- What it is: the lower back half of a robot's forearm skin, which also carries the motor bed. Datum: forearm axis, foot at z 0, back +x.
- Skin half-axes (x by y), shared with the neighbours: 38 by 40.5 at z 0; 43.5 by 45 at 25; 47.5 by 48.5 at 50; 49 by 50 from 72 to 90; 47.4 by 49.2 at 102, where the upper shell follows.
- Front cover: from x -0.3 forward. Two M3 x 6 screws at z 56, near (-10, ±48), with threads from 3.6 under the skin.
- Motor bed: flat back at x 27.8, M3 screws at y 0, z 45 and 92, reaching 5 mm in. It holds five motors, 0.33 kg; line forces close within it.
- Five flat leads run down behind the bed, 7 to 13 mm either side of the middle.
- End cap inside the foot, 13.5 high, 2.2 under the skin; glued to the skin, and two 2.9 screws at z 8, near (39, -8.7) and (34.5, 21).
- Upper shell: glued on at the top, it carries the wrist and the hand. The whole robot weighs 1.3 kg, and the hand lifts 0.25 kg, up to 80 mm off the axis.
- Yearly need: 5.

The load is slight: even the whole 1.55 kg, 110 mm from the centroid of the half skin, bends it by only 1.7 N m, or about 0.8 MPa. So stiffness and a clean seam matter more than strength. A 2 mm PLA skin does, printed upright on its foot with a wide brim.

The bed needs a flat seat well inside the curve. Three ribs give it at x 27.8: one 9 mm wide in the middle and two of 2.4 at y ±26. They grow out of the skin at about 50°, so they print without support, and the leads pass between them. The middle rib takes brass inserts for the bed's screws, with 2.5 mm of plastic on either side.

Toward the cover a lip, 2 mm thick, runs 3 mm past the seam on the inside, so that the edges stay in line. It starts above the end cap. On top, a band of the same thickness rises 8 mm, over which the upper shell is glued.

The cover's screws lie in front of the seam. Two tabs, 7 mm thick, reach across to them with inserts, and slope underneath for printing.

CAD program (CadQuery, mm):

```python
"""Lower shell."""

import math
import cadquery as cq

PLAY = 0.3  # between pieces that slide
SNUG = 0.2  # between pieces that are pushed together or glued
CLEAR_D = 3.3
HEAD_ROOM_D = 6.2
INSERT_D = 4
INSERT_HOLE_L = 6.5
ARM_ROWS = [(0, 38, 40.5), (25, 43.5, 45), (50, 47.5, 48.5), (72, 49, 50), (90, 49, 50), (104, 47, 49), (148, 37, 44),
            (202, 27, 36.5), (228, 24.5, 34), (256.5, 24, 32.5), (286, 23.5, 31)]
LAP_Z = 102
WALL, LAP, LIP = 2, 8, 3
INNER = 2 * WALL + SNUG  # from the skin to the inside of lips and laps
COVER_SCREW_Z, COVER_SCREW_ANGLES = 56, (102, 258)
COVER_PAD = 3.6
COVER_TAB = 10.6
END_CAP_H = 13.5
SHELL_SCREW_Z, SHELL_SCREW_ANGLES = 8, (-12, 30)
SERVO_X = 24.5
BED_X = SERVO_X + PLAY
BED_T = 3
BED_SCREWS = (45, 92)


def sin(angle):
    return math.sin(math.radians(angle))


def cos(angle):
    return math.cos(math.radians(angle))


def slab(x=(-200, 200), y=(-200, 200), z=(-200, 600)):
    """The box between these limits."""
    return cq.Workplane().box(x[1] - x[0], y[1] - y[0], z[1] - z[0], centered=False).translate((x[0], y[0], z[0]))


def prism(place, corners, start, end):
    """A polygon on a workplane, drawn out from start to end along the plane's normal."""
    return place.workplane(offset=start).polyline(corners).close().extrude(end - start)


def bore(place, diameter, depth, above=0.0):
    """A hole from a workplane's origin down its -z."""
    return place.workplane(offset=-depth).circle(diameter / 2).extrude(depth + above)


def girth(height):
    """Half depth and half width of the forearm, on curves through its rows that never overshoot them."""
    k = max(i for i, row in enumerate(ARM_ROWS[:-1]) if i == 0 or row[0] <= height)
    step = ARM_ROWS[k + 1][0] - ARM_ROWS[k][0]
    t, sizes = (height - ARM_ROWS[k][0]) / step, []
    for column in (1, 2):
        rates = [(b[column] - a[column]) / (b[0] - a[0]) for a, b in zip(ARM_ROWS, ARM_ROWS[1:])]
        slopes = [rates[0], *(2 * p * q / (p + q) if p * q > 0 else 0 for p, q in zip(rates, rates[1:])), rates[-1]]
        a, b = ARM_ROWS[k][column], ARM_ROWS[k + 1][column]
        sizes.append(a + (b - a) * t * t * (3 - 2 * t) + step * t * (1 - t) * ((1 - t) * slopes[k] - t * slopes[k + 1]))
    return sizes


def arm_section(height, inset):
    """An oval; it starts clear of the seam."""
    depth, width = girth(height)
    points = [cq.Vector((depth - inset) * cos(a), (width - inset) * sin(a), height) for a in range(60, 420, 30)]
    return cq.Wire.assembleEdges([cq.Edge.makeSpline(points, periodic=True, parameters=list(range(13)))])


def arm(low, high, inset=0.0):
    """The forearm's body between two heights, so far under its skin."""
    count = max(round((high - low) / 13), 2)
    sections = [arm_section(low + (high - low) * k / count, inset) for k in range(count + 1)]
    return cq.Workplane(obj=cq.Solid.makeLoft(sections))


def on_arm(height, angle):
    """The workplane on the skin at an angle round the forearm: z level and outward, y up."""
    depth, width = girth(height)
    nx, ny = cos(angle) / depth, sin(angle) / width
    return cq.Workplane(cq.Plane(origin=(depth * cos(angle), width * sin(angle), height), xDir=(-ny, nx, 0), normal=(nx, ny, 0)))


COVER_SCREWS = [on_arm(COVER_SCREW_Z, angle) for angle in COVER_SCREW_ANGLES]
SHELL_SCREWS = [on_arm(SHELL_SCREW_Z, angle).workplane(offset=-0.8) for angle in SHELL_SCREW_ANGLES]


def lap_band(limits):
    """The band on top of a lower shell that the upper one is glued over."""
    room = [arm_section(z, inset) for z, inset in ((LAP_Z - 7, 1.5), (LAP_Z - 3, INNER), (LAP_Z + LAP, INNER))]
    return (
        arm(LAP_Z - 7, LAP_Z, 1)
        .union(arm(LAP_Z - 1, LAP_Z + LAP, WALL + SNUG))
        .cut(cq.Workplane(obj=cq.Solid.makeLoft(room, True)))
        .intersect(slab(x=limits))
    )


def back_half(low, high, lip_low, lip_high):
    """A length of the back shell, with the lips that the cover sits on."""
    side = cq.Workplane("XZ")
    lip_zone = prism(side, [(LIP, lip_low), (LIP, lip_high), (-LIP, lip_high), (-LIP, lip_low + 2 * LIP)], -60, 60)
    lip_end = prism(side, [(LIP + 1, lip_low - 1), (LIP + 1, lip_low + 1), (-1, lip_low + 5), (-1, lip_low - 1)], -60, 60)
    return (
        arm(low, high).intersect(slab(x=(0, 60)))
        .cut(arm(low, high, WALL).cut(slab(x=(-60, LIP), z=(lip_low, lip_high))))
        .union(arm(low, high, WALL + SNUG).intersect(lip_zone))
        .cut(arm(low, high, INNER))
        .cut(arm(low, high, WALL - 0.1).intersect(lip_end))
    )


rib_x = BED_X + BED_T
shell = back_half(0, LAP_Z, END_CAP_H + 1, LAP_Z).union(lap_band((LIP + 1, 60)))

for y, width, start in ((0, 9, 38), (-26, 2.4, 62), (26, 2.4, 62)):  # ribs under the bed
    outline = [(rib_x, start), (rib_x, LAP_Z - 2), (60, LAP_Z - 2), (60, start - 40)]
    rib = prism(cq.Workplane("XZ"), outline, -y - width / 2, -y + width / 2)
    shell = shell.union(rib.intersect(arm(END_CAP_H + 1, LAP_Z, 0.8)))

for place, side in zip(COVER_SCREWS, (-1, 1)):  # tabs for the cover's screws
    outline = [(-side * 6, 6), (side * 18, 6), (side * 18, -32), (-side * 6, -5)]
    tab = prism(place, outline, -COVER_TAB, -COVER_PAD)
    shell = (
        shell.union(tab.intersect(arm(20, 70, WALL + 2 * SNUG)))
        .union(tab.intersect(arm(20, 70, 0.8)).intersect(slab(x=(0.5, 60))))
        .cut(bore(place.workplane(offset=-COVER_PAD), INSERT_D, COVER_TAB, above=1))
    )

bed_holes = (
    cq.Workplane("YZ", origin=(rib_x, 0, 0))
    .pushPoints([(0, z) for z in BED_SCREWS])
    .circle(INSERT_D / 2)
    .extrude(INSERT_HOLE_L)
)
shell = shell.cut(bed_holes)

for place in SHELL_SCREWS:
    shell = shell.cut(bore(place, CLEAR_D, 4)).cut(bore(place, HEAD_ROOM_D, 0, above=3))

result = shell
```
